A base on the outside of a formed plastic housing, for a radio in a metal cover. Datum: middle of the wall's window, x across to the left as seen from outside, y down.

- Wall: flat, 1.8 to 2.4 mm thick from one housing to the next. Window 72 x 48 mm, through which the radio's leads are drawn out and plugged in.
- Cover: flat face 106 x 68 mm with an open pocket of 80 x 56 mm. Four M3 screws at (±49, ±22) reach 5 mm past its face.
- Antenna jack at (-72, -8): 6.35 mm thread, with a nut of 8 mm across flats behind and an O-ring seat of 9.5 mm in front. The wall has a 13 mm hole there.
- Cover and radio weigh 0.26 kg; allow 10 N.
- Hosed with decontaminant.
- 30 a year.

The wall is too thin for threads and too uneven for a seal, so this part brings its own flat face and is bonded on. Sintered PA12 suits 30 a year; sealed and painted, it washes clean.

It is a frame of 108 x 70 mm, 8 mm thick. That depth takes a 5 mm brass insert at each screw, in blind holes that leave 1 mm of floor, so no water passes there. The opening of 78 x 54 mm clears the wall's window.

A groove 4 mm wide and 2 mm deep runs round the opening, inside the screws, for a sponge gasket under the cover.

The jack sits on a 3 mm ear at the side. Its nut passes through the wall's 13 mm hole and tightens on the ear alone. The grip is therefore the same whether the wall is 1.8 or 2.4 mm.

The part in build123d (millimetres):

```python
"""Radio seat."""

import math
from build123d import *

GROOVE_W = 4
GROOVE_DEEP = 2


def grid(dx, dy, x=0, y=0):
    return [(x + i * dx / 2, y + j * dy / 2) for i in (-1, 1) for j in (-1, 1)]


SMA_HOLE = 6.5
SEAT_T = 8
RADIO_COVER = (106, 68, 15)
RADIO_SCREWS = grid(98, 44)
WALL_JACK = (-72, -8)
JACK_EAR_D = 22
JACK_EAR_T = 3


def turned(profile):
    """A profile (r, z) revolved about z."""
    with BuildPart() as part:
        with BuildSketch(Plane.XZ):
            Polygon(*profile, align=None)
        revolve(axis=Axis.Z)
    return part.part


def holes(spots, d, z0, z1, plane=Plane.XY, sink=0, point=False):
    """Holes from z0 to z1 along a plane's normal; sink: a countersink at z0; point: the drill's cone at z1."""
    way = math.copysign(1, z1 - z0)
    mouth = [(sink / 2, z0), (d / 2, z0 + way * (sink - d) / 2)] if sink else [(d / 2, z0)]
    hole = turned([(0, z0), *mouth, (d / 2, z1), (0, z1 + way * 0.3 * d * point)])
    return [plane * Pos(x, y) * hole for x, y in spots]


def widened(opening, by):
    return opening[0] + 2 * by, opening[1] + 2 * by, opening[2] + by


def slab(length, width, thickness, radius, *rounds):
    """A flat piece with round corners, and holes (diameter, places)."""
    with BuildPart() as part:
        with BuildSketch():
            RectangleRounded(length, width, radius)
            for d, spots in rounds:
                with Locations(*spots):
                    Circle(d / 2, mode=Mode.SUBTRACT)
        extrude(amount=thickness)
    return part.part


def loop(inside, width, thickness):
    """A flat ring round an opening (length, width, corner radius)."""
    with BuildPart() as part:
        with BuildSketch():
            RectangleRounded(*widened(inside, width))
            RectangleRounded(*inside, mode=Mode.SUBTRACT)
        extrude(amount=thickness)
    return part.part


RADIO_GROOVE = (82, 58, 6)

with BuildPart() as seat:
    add(slab(RADIO_COVER[0] + 2, RADIO_COVER[1] + 2, SEAT_T, 7))
    with BuildSketch(), Locations(WALL_JACK):
        Circle(JACK_EAR_D / 2)
        Rectangle(JACK_EAR_D, JACK_EAR_D, align=(Align.MIN, Align.CENTER))
        Circle(SMA_HOLE / 2, mode=Mode.SUBTRACT)
    extrude(amount=JACK_EAR_T)
    add(slab(RADIO_GROOVE[0] - 4, RADIO_GROOVE[1] - 4, SEAT_T, 4), mode=Mode.SUBTRACT)
    with Locations((0, 0, SEAT_T - GROOVE_DEEP)):
        add(loop(RADIO_GROOVE, GROOVE_W, GROOVE_DEEP), mode=Mode.SUBTRACT)
    add(holes(RADIO_SCREWS, 4, SEAT_T, 1), mode=Mode.SUBTRACT)

result = seat.part
```
